At each end of a pool robot's rear roller, one piece must join roller, bearing and wheel. That makes 80,000 a year.

Distances run outward from the end of the roller's tube. The tube is 40 x 2 mm plastic; a 6 mm slot runs 9 mm in from its end to a 6.8 mm hole. The bearing reaches from 29 to 51.5 mm, with a bore narrowing from 24.5 to 24.1 mm. Its inner face should stop this piece from walking out. The wheel has a hexagonal socket from 54 to 66 mm, 19.45 mm across flats at its mouth and 19.15 at its floor. A 4.2 mm thread-forming screw comes through that floor.

A stall passes 7 N m from wheel to tube, and the track pulls sideways with up to 210 N, 19 mm outside the bearing's middle. It all runs in pool water at 58 rpm, and the tube must fill and drain freely.

Torque enters by the hexagon and leaves by a key in the tube's slot, so neither joint depends on friction. Glass-filled PP gives the stiffness, and moulding makes every step in one piece.

- The plug enters 22 mm. Its key ends in a round head that snaps into the tube's hole.
- A hollow shoulder, about 28 mm across, runs out to 28.5 mm and stops 0.5 mm before the bearing. It keeps the piece in the tube.
- The 24 mm journal tapers slightly, like the bore, with about 0.15 mm a side.
- The hexagon starts at 19.15 mm across flats and narrows for draft, which leaves about 0.3 mm in the socket.

Track pull bends the hollow journal with 210 x 19 / 865 = 4.6 MPa. Shoulder and journal walls are about 2.6 mm. The hexagon would be a thick lump, so six 3.8 mm cores surround the screw's hole. Two slots in the flange let water through.

The model, in FreeCAD:

```python
"""Rear adapter. z runs outward along the roller's axis from the robot's middle plane; the tube ends at z = 130, the brief's zero."""

import FreeCAD as App
import Part
from FreeCAD import Vector
from math import cos, pi, radians, sin, tan

DRAFT = 0.7
SCREWS = {2.9: (2.3, 3.3, 6.4), 3.5: (2.8, 3.9, 7.6), 4.2: (3.3, 4.6, 8.6)}  # thread-forming screws: pilot, clearance hole, boss
WHEEL_OUT = 200
BRUSH_HALF = 130
TUBE_D, TUBE_WALL, KEY_W, KEY_DEPTH, KEY_HOLE = 40, 2, 6, 9, 6.8  # 40 mm PVC pipe
REAR_JOURNAL = 24
HEX_AF = 19
NOTCH_IN = 161
NOTCH_OUT = 183


def outline(corners, z=0):
    """A closed wire through corners (x, y)."""
    spots = [Vector(x, y, z) for x, y in corners]
    return Part.makePolygon(spots + spots[:1])


def oblong(x0, x1, y0, y1):
    return [(x0, y0), (x1, y0), (x1, y1), (x0, y1)]


def turned(profile):
    """A profile of (radius, z) revolved about the z axis."""
    spots = [Vector(r, 0, z) for r, z in profile]
    face = Part.Face(Part.makePolygon(spots + spots[:1]))
    return face.revolve(Vector(0, 0, 0), Vector(0, 0, 1), 360)


def peg(d, z0, z1, x=0, y=0):
    """A round boss or core pin, d across at z0."""
    height, way = abs(z1 - z0), 1 if z1 > z0 else -1
    return Part.makeCone(d / 2, d / 2 - height * tan(radians(DRAFT)), height, Vector(x, y, z0), Vector(0, 0, way))


def pilot(size, z0, z1):
    """The cored hole of a thread-forming screw, its mouth at z0."""
    r, way = SCREWS[size][0] / 2, 1 if z1 > z0 else -1
    return turned([(0, z0 - way * 0.1), (r + 0.5, z0 - way * 0.1), (r, z0 + way * 0.4), (r - 0.0095 * abs(z1 - z0), z1), (0, z1)])


def polar(r, angle, z=0):
    return Vector(r * cos(radians(angle)), r * sin(radians(angle)), z)


def hexagon(flats):
    return [tuple(polar(flats / 2 / cos(pi / 6), 60 * k))[:2] for k in range(6)]


def plug_vents():
    """They let the tube flood and drain, so that it holds no air."""
    z0, z1 = BRUSH_HALF - 3, BRUSH_HALF + 3
    by = (z1 - z0) * tan(radians(DRAFT))
    vent = Part.makeLoft([
        outline(oblong(-1.5, 1.5, 14.8, 19.6), z0),
        outline(oblong(-1.5 - by, 1.5 + by, 14.8 - by, 19.6 + by), z1),
    ], True, True)
    return [vent, vent.mirror(Vector(0, 0, 0), Vector(0, 1, 0))]


def roller_plug():
    """The end that is pushed into a roller tube, with its flange and the key whose head snaps into the tube's keyhole."""
    r, end, top = TUBE_D / 2 - TUBE_WALL - 0.15, BRUSH_HALF, TUBE_D / 2 - 0.8
    plug = turned([(0, end - 22), (r - 1, end - 22), (r - 0.25, end - 21), (r, end), (23, end), (23, end + 2.6), (0, end + 2.6)])
    height = top - (r - 1)
    key = Part.makeBox(height, KEY_W - 0.2, KEY_DEPTH + 1, Vector(r - 1, 0.1 - KEY_W / 2, end - KEY_DEPTH))
    head = Part.makeCylinder((KEY_HOLE - 0.15) / 2, height, Vector(r - 1, 0, end - KEY_DEPTH), Vector(1, 0, 0))
    plug = plug.fuse(key.fuse(head).removeSplitter()).removeSplitter()
    return plug.cut([peg(2 * r - 5.2, end - 22, end)] + plug_vents())


r, tip = REAR_JOURNAL / 2, WHEEL_OUT - 4

journal = turned([
    (0, BRUSH_HALF + 1), (r + 2.3, BRUSH_HALF + 1), (r + 1.9, NOTCH_IN - 2.5), (r + 0.12, NOTCH_IN - 2.5),
    (r - 0.12, NOTCH_OUT + 0.4), (r - 0.6, NOTCH_OUT + 0.9), (0, NOTCH_OUT + 0.9),
])
flats = HEX_AF + 0.15
drive = Part.makeLoft([
    outline(hexagon(flats), NOTCH_OUT),
    outline(hexagon(flats - 2 * (tip - NOTCH_OUT) * tan(radians(DRAFT))), tip),
], True, True)
adapter = roller_plug().fuse(journal).fuse(drive)

bore = turned([
    (0, BRUSH_HALF - 1), (r - 0.4, BRUSH_HALF - 1), (r - 0.8, NOTCH_IN - 5.2),
    (r - 2.5, NOTCH_IN - 3.5), (r - 2.8, NOTCH_OUT - 3.5), (0, NOTCH_OUT - 3.5),
])
adapter = adapter.cut(bore)
pins = [peg(3.8, tip, NOTCH_OUT - 1, *tuple(polar(6.7, 60 * k))[:2]) for k in range(6)]
adapter = adapter.cut(pins + [pilot(4.2, tip, NOTCH_OUT - 1.5)])

result = adapter
Part.show(result)
```
